A user grips this part to open and close a drill chuck by hand, with 1 to 2 N m and often oily fingers. Measured from the spindle face, it must fix itself to a split steel nut with a 30.5 mm seat from 20.05 to 25.1, a groove 29.8 mm across from there to 26.3, and a 32 mm ledge at 26.3, and hold the nut's halves together against 1.4 kN; it goes on from the rear over a 30 mm collar, and its tail end runs round a 27 mm flange at heights 1.5 to 4, keeping chips out. Jaw tails inside it swing out to a radius of 15.7 mm just above the flange, the outside may not pass 38 mm, weight should stay low, and 50,000 are needed each year.

Holding the nut shut calls for a closed steel ring under tension. S355 cold-drawn tube is near the shape already, and it is turned, knurled and bored in one chucking.

The bore is 30.45 mm, a 0.05 mm press fit on the seat. That puts an estimated 280 MPa in the wall, under the 355 MPa yield, and grips with about 25 N m, far above a hand's torque. The bore needs a fine tolerance: much looser and the halves could part, much tighter and the wall yields.

After pressing, the front edge is swaged into the nut's groove as a ridge 29.9 mm across, so the sleeve can't creep back.

Behind the seat the bore widens to 31.8 mm, which clears the jaw tails by 0.2 mm and leaves 0.95 mm of wall under the knurl. A 27.15 mm lip closes the rear with a gap of 0.075 mm. Two bands of diamonds, 0.4 mm high, give oily fingers a hold and bring the outside to 34.5 mm.

CAD program (CadQuery, mm):

```python
"""Sleeve."""

from math import radians, sqrt, tan
import cadquery as cq

GROOVE_REAR_Z = 20
FLANGE_D = 27
EDGE = 0.3
LEDGE_Z = 26.3
NUT_SEAT_D = 30.5
SWAGE_D, SWAGE_Z = 29.8, 25.1  # groove beside the ledge, for the sleeve's edge
SLEEVE_D, SLEEVE_REAR_Z = 34.5, 3.4
BAND_D, BEVEL_D, BEVEL_EDGE = 33.7, 32.5, 0.2
KNURL_BANDS = [(SLEEVE_REAR_Z, 10.6), (17, 23.8)]
KNURL_STARTS, KNURL_PITCH, KNURL_ANGLE = 72, 1.5, 120  # diamonds at 45 degrees; pitch and groove angle along the axis
KNURL_DEPTH = (SLEEVE_D - BAND_D) / 2
SLEEVE_BORE_D = NUT_SEAT_D - 0.05  # press fit on the nut
RIDGE_D = SWAGE_D + 0.1  # a conical die closes the bevel, and forces a ridge into the nut's groove
RECESS_D, RECESS_Z = 31.8, 18  # clears the tails of the open jaws
LIP_D, LIP_REAR_Z, LIP_Z, LIP_LAND = FLANGE_D + 0.15, 1.8, 3.8, 0.6  # runs on the flange


def make_knurl_column():
    """Two staggered files of diamonds along both bands, trimmed by the bands' chamfers."""
    half = (KNURL_DEPTH + 0.02) * tan(radians(KNURL_ANGLE / 2))
    side = half * sqrt(2)
    base = cq.Plane(origin=(BAND_D / 2 - 0.02, 0, 0), xDir=(0, 1, 1), normal=(0, 1, -1))
    diamond = cq.Workplane(base).wedge(
        side, KNURL_DEPTH + 0.02, side, side / 2, side / 2, side / 2, side / 2,
        centered=(True, False, True),
    ).val()
    rows = [
        cq.Location((0, 0, row * KNURL_PITCH / 2), (0, 0, 1), row % 2 * 180 / KNURL_STARTS)
        for row in range(int(2 * LEDGE_Z / KNURL_PITCH))
    ]
    column = cq.Workplane("XY").pushPoints(rows).eachpoint(lambda loc: diamond.moved(loc))

    bands = cq.Workplane("XZ")
    for rear, front in KNURL_BANDS:
        bands = bands.polyline([
            (RECESS_D / 2, rear), (BAND_D / 2, rear), (BAND_D / 2 + 1, rear + 1),
            (BAND_D / 2 + 1, front - 1), (BAND_D / 2, front), (RECESS_D / 2, front),
        ]).close()
    return bands.revolve(360, (0, 0, 0), (0, 1, 0)).intersect(column)


def make_plain_sleeve():
    """The sleeve without its knurl, after its front edge is swaged."""
    bore, bevel = SLEEVE_BORE_D / 2, BEVEL_D / 2
    return (
        cq.Workplane("XZ")
        .polyline([
            (LIP_D / 2, LIP_REAR_Z), (LIP_D / 2 + LIP_LAND, LIP_REAR_Z),
            (BAND_D / 2, SLEEVE_REAR_Z), (BAND_D / 2, KNURL_BANDS[1][1] + EDGE),
            (bevel, LEDGE_Z - BEVEL_EDGE), (bevel - BEVEL_EDGE, LEDGE_Z),
            (RIDGE_D / 2, LEDGE_Z), (RIDGE_D / 2 + 0.05, SWAGE_Z + BEVEL_EDGE), (bore, SWAGE_Z),
            (bore, GROOVE_REAR_Z), (RECESS_D / 2, RECESS_Z), (RECESS_D / 2, LIP_Z), (LIP_D / 2, LIP_Z),
        ])
        .close()
        .revolve(360, (0, 0, 0), (0, 1, 0))
    )


column = make_knurl_column().val()
diamonds = (
    cq.Workplane("XY")
    .polarArray(0, 0, 360, KNURL_STARTS)
    .eachpoint(lambda loc: column.moved(loc))
)
sleeve = make_plain_sleeve().union(diamonds, clean=False)

result = sleeve
```
